- Ties the pins, cores and jacket of a mains plug to its hard front, so that no pull reaches the welded joints.
- Measured back from the plug's face: the hard front's floor ends at 22.5 mm. Its skirt, 26 x 20 mm outside and 23 x 17 mm inside, runs to 31.5 mm. Each side wall has a window from 25.9 to 28.5 mm, 10 mm high.
- Three pins with lugs 7.8 or 8.8 mm wide and 2 mm thick end at 30.5 mm. The earth pin, uppermost, is centred 4 mm above the middle; the other two are 4 mm below it and 6.5 mm to either side. Cores of 3.8 mm draw together between 32 and 42 mm. The 10.5 mm PVC jacket starts at 44 mm.
- Four upright fins, 1.6 mm thick, stand on the hard front's floor and reach into the piece. Two are 6.5 mm high, centred 4 mm above the middle and 6.8 mm to either side, and end at 34 mm. Two stand on the centre line: one 9 mm high, centred 5 mm below the middle, ends at 31 mm; one 5.5 mm high, centred 3.7 mm below it, ends at 34.5 mm.
- A soft PVC grip goes over it afterwards. It fuses to the jacket only, and must hand on a 137 N cord pull. Its outside is 22 x 16 mm at 39.5 mm and 22.5 x 22 mm at 45.5 mm; leave it 1 mm of wall.
- Pins are pushed back with 98 N.
- 70 °C, 250 V, self-extinguishing; 100,000 a year.

The space is full of wires and pins, so the piece is moulded round them in place. PP V0 is cheap, insulates, and stays rigid at 70 °C. A line pin's back is 15.6 mm², so its 98 N push gives 6.3 MPa.

Inside the skirt the melt fills both windows. These teeth bear on about 28 mm² of wall, so a 137 N pull gives 4.9 MPa. At the other end the PP covers nearly 7 mm of jacket and shrinks on to it.

The soft grip won't bond to PP, so I give it a shape to pull on. Behind the skirt the body narrows to 15 x 12.5 mm between 40 and 44.5 mm, then swells to a flange of 18 x 17 mm up to 50 mm. The step is about 117 mm², which keeps the soft PVC at 1.2 MPa.

The mould parts at mid-height, and the sides lean in by 1 degree from there.

The part in FreeCAD (millimetres):

```python
"""Plug inner mould."""

from math import cos, radians, sin, tan

import FreeCAD as App
import Part
from FreeCAD import Vector

POLE_X, POLE_Z = 6.5, 4  # IEC 60320 C19 to C22: line and neutral 13 apart, earth 8 off
DRAFT, SOFT_DRAFT = 0.5, 1  # degrees, on the hard mouldings and on the overmoulds
CORD_D = 10.5  # sold as +-0.5
CORE_D, LAY_R = 3.8, 2.2  # the cores are sold as +-0.2
WIRE_D = 2.1  # 65 strands, 3.3 mm2 of copper, drawn as one wire
LAY_ANGLE = {"earth": 90, "line": 210, "neutral": 330}  # seen from the plug's face
SHROUD_L = 22
FLOOR_BACK, SKIRT_END = 22.5, 31.5
SKIRT_H, SKIRT_WALL = 20, 1.5
FIN_T = 1.6  # fins reach into the inner moulds and even their walls. Each: x, z, height, y of its end
SHROUD_FINS = [(-6.8, 4, 6.5, 34), (6.8, 4, 6.5, 34), (0, -5, 9, 31), (0, -3.7, 5.5, 34.5)]
BLADE_T, BLADE_W, EARTH_W = 2, 5, 6
LUG_W, LUG_END, TAIL_W, TAIL_END, BLADE_R = 1.4, 25.5, 4.5, 30.5, 0.5  # two lugs seat on the floor and key into the inner mould
WELD_W, WELD_T, WELD_L = 3.3, 1, 4.5  # the strands, pressed solid and resistance welded to the tail
BLADE_AT = {"earth": (0, POLE_Z), "line": (-POLE_X, -POLE_Z), "neutral": (POLE_X, -POLE_Z)}  # x, z
WELD_Z = POLE_Z - (BLADE_T + WELD_T) / 2
WELD_AT = {"earth": (0, WELD_Z), "line": (-POLE_X, -WELD_Z), "neutral": (POLE_X, -WELD_Z)}
GRIP_R = 4
PLUG = dict(
    inner=[(SKIRT_END, 25, 19.5), (32.5, 25, 19.5), (36, 18.5, 13.5), (40, 15, 12.5), (44.5, 15, 12.5), (45, 18, 17),
           (50, 18, 17), (51, 8.5, 8.5)],
    # Skirt: y of its root, floor and rim. Windows: y, and the box that cuts both
    skirt=(SHROUD_L, FLOOR_BACK, SKIRT_END), skirt_w=26, skirt_r=3, window=(27.2, (26, 2.6, 10)),
    pressed=TAIL_END, stripped=32, fan=32.3, laid=42, jacket=44, straight=118)  # along the cable's layers


def rod(diameter, start, end, x=0, z=0):
    """A round bar along y."""
    return Part.makeCylinder(diameter / 2, end - start, Vector(x, start, z), Vector(0, 1, 0))


def rounded_wire(points, corners, radius):
    """A closed outline through the points, with the corners of the given indices rounded."""
    stops = []
    for i, point in enumerate(points):
        if i not in corners:
            stops.append([point])
            continue
        back = (points[i - 1] - point).normalize()
        ahead = (points[(i + 1) % len(points)] - point).normalize()
        half = back.getAngle(ahead) / 2
        setback = radius / tan(half)
        middle = point + (back + ahead).normalize() * (radius / sin(half) - radius)
        stops.append([point + back * setback, middle, point + ahead * setback])
    edges = []
    for i, stop in enumerate(stops):
        edges.append(Part.LineSegment(stops[i - 1][-1], stop[0]).toShape())
        if len(stop) == 3:
            edges.append(Part.Arc(*stop).toShape())
    return Part.Wire(edges)


def skirt_block(start, end, inset, taper):
    sections = []
    for y in (start, end):
        offset = inset + (y - start) * tan(radians(taper))
        x, z = PLUG["skirt_w"] / 2 - offset, SKIRT_H / 2 - offset
        points = [Vector(x, y, -z), Vector(x, y, z), Vector(-x, y, z), Vector(-x, y, -z)]
        sections.append(rounded_wire(points, (0, 1, 2, 3), PLUG["skirt_r"] - offset))
    return Part.makeLoft(sections, True, True)


def make_fin(x, z, height, end):
    half = (height - FIN_T) / 2
    sections = []
    for y in (FLOOR_BACK, end):
        r = FIN_T / 2 - (y - FLOOR_BACK) * tan(radians(DRAFT))
        right_low, right_top = Vector(x + r, y, z - half), Vector(x + r, y, z + half)
        left_low, left_top = Vector(x - r, y, z - half), Vector(x - r, y, z + half)
        sections.append(Part.Wire([
            Part.LineSegment(right_low, right_top).toShape(),
            Part.Arc(right_top, Vector(x, y, z + half + r), left_top).toShape(),
            Part.LineSegment(left_top, left_low).toShape(),
            Part.Arc(left_low, Vector(x, y, z - half - r), right_low).toShape(),
        ]))
    return Part.makeLoft(sections, True, True)


def make_blade(width):
    """A blade's lugs and tail, behind the shroud's floor."""
    lug, tail = width / 2 + LUG_W, TAIL_W / 2
    side = [(lug, FLOOR_BACK), (lug, LUG_END), (tail, LUG_END), (tail, TAIL_END)]
    points = [Vector(x, y, -BLADE_T / 2) for x, y in side + [(-x, y) for x, y in reversed(side)]]
    outline = rounded_wire(points, (1, 2, 5, 6), BLADE_R)
    return Part.Face(outline).extrude(Vector(0, 0, BLADE_T))


def soft_section(y, width, height, radius):
    """A rounded rectangle whose sides lean in from the parting at mid-height."""
    top = width / 2 - height / 2 * tan(radians(SOFT_DRAFT))
    points = [(width / 2, 0), (top, height / 2), (-top, height / 2), (-width / 2, 0), (-top, -height / 2), (top, -height / 2)]
    return rounded_wire([Vector(x, y, z) for x, z in points], (1, 2, 4, 5), radius)


def inner_outside():
    sections = [soft_section(y, width, height, GRIP_R) for y, width, height in PLUG["inner"]]
    return Part.makeLoft(sections, True, True)


def fanned_core(pole):
    """A core's way: straight from its terminal, fanned in to its place in the lay, and on to the jacket."""
    fan, laid = PLUG["fan"], PLUG["laid"]
    x, z = WELD_AT[pole]
    angle = radians(LAY_ANGLE[pole])
    lay_x, lay_z = LAY_R * cos(angle), LAY_R * sin(angle)
    third = (laid - fan) / 3
    way = Part.BezierCurve()
    way.setPoles([
        Vector(x, fan, z), Vector(x, fan + third, z), Vector(lay_x, laid - third, lay_z), Vector(lay_x, laid, lay_z)
    ])
    section = Part.Wire(Part.Circle(Vector(x, fan, z), Vector(0, 1, 0), CORE_D / 2).toShape())
    start = rod(CORE_D, PLUG["stripped"], fan, x, z)
    end = rod(CORE_D, laid, PLUG["jacket"], lay_x, lay_z)
    return Part.Wire(way.toShape()).makePipeShell([section], True, False).fuse(start).fuse(end)


# The skirt's room, the lugs that fill its windows, and the body behind it
root, floor, rim = PLUG["skirt"]
window_y, window_size = PLUG["window"]
length_x, length_y, length_z = window_size
lugs = skirt_block(root, rim, 0, DRAFT).common(
    Part.makeBox(length_x, length_y, length_z, Vector(-length_x / 2, window_y - length_y / 2, -length_z / 2))
)
moulding = skirt_block(floor, rim, SKIRT_WALL, -DRAFT).fuse(lugs).fuse(inner_outside())

for x, z, height, end in SHROUD_FINS:
    moulding = moulding.cut(make_fin(x, z, height, end))

# Blades, and the conductors' stripped ends, pressed to the shape of their welds
for pole, (x, z) in BLADE_AT.items():
    blade = make_blade(EARTH_W if pole == "earth" else BLADE_W).translated(Vector(x, 0, z))
    weld_x, weld_z = WELD_AT[pole]
    weld = Part.makeBox(
        WELD_W, WELD_L, WELD_T, Vector(weld_x - WELD_W / 2, PLUG["pressed"] - WELD_L, weld_z - WELD_T / 2)
    )
    wire = rod(WIRE_D, PLUG["pressed"], PLUG["fan"], weld_x, weld_z)
    moulding = moulding.cut(blade).cut(weld).cut(wire)

cores = fanned_core("earth").fuse(fanned_core("line")).fuse(fanned_core("neutral"))
# no melt gets between the cores where they close up
cores = cores.fuse(rod(2 * LAY_R, PLUG["laid"] - CORE_D, PLUG["jacket"]))
jacket = rod(CORD_D, PLUG["jacket"], PLUG["straight"])

result = moulding.cut(cores.fuse(jacket)).removeSplitter()
Part.show(result)
```
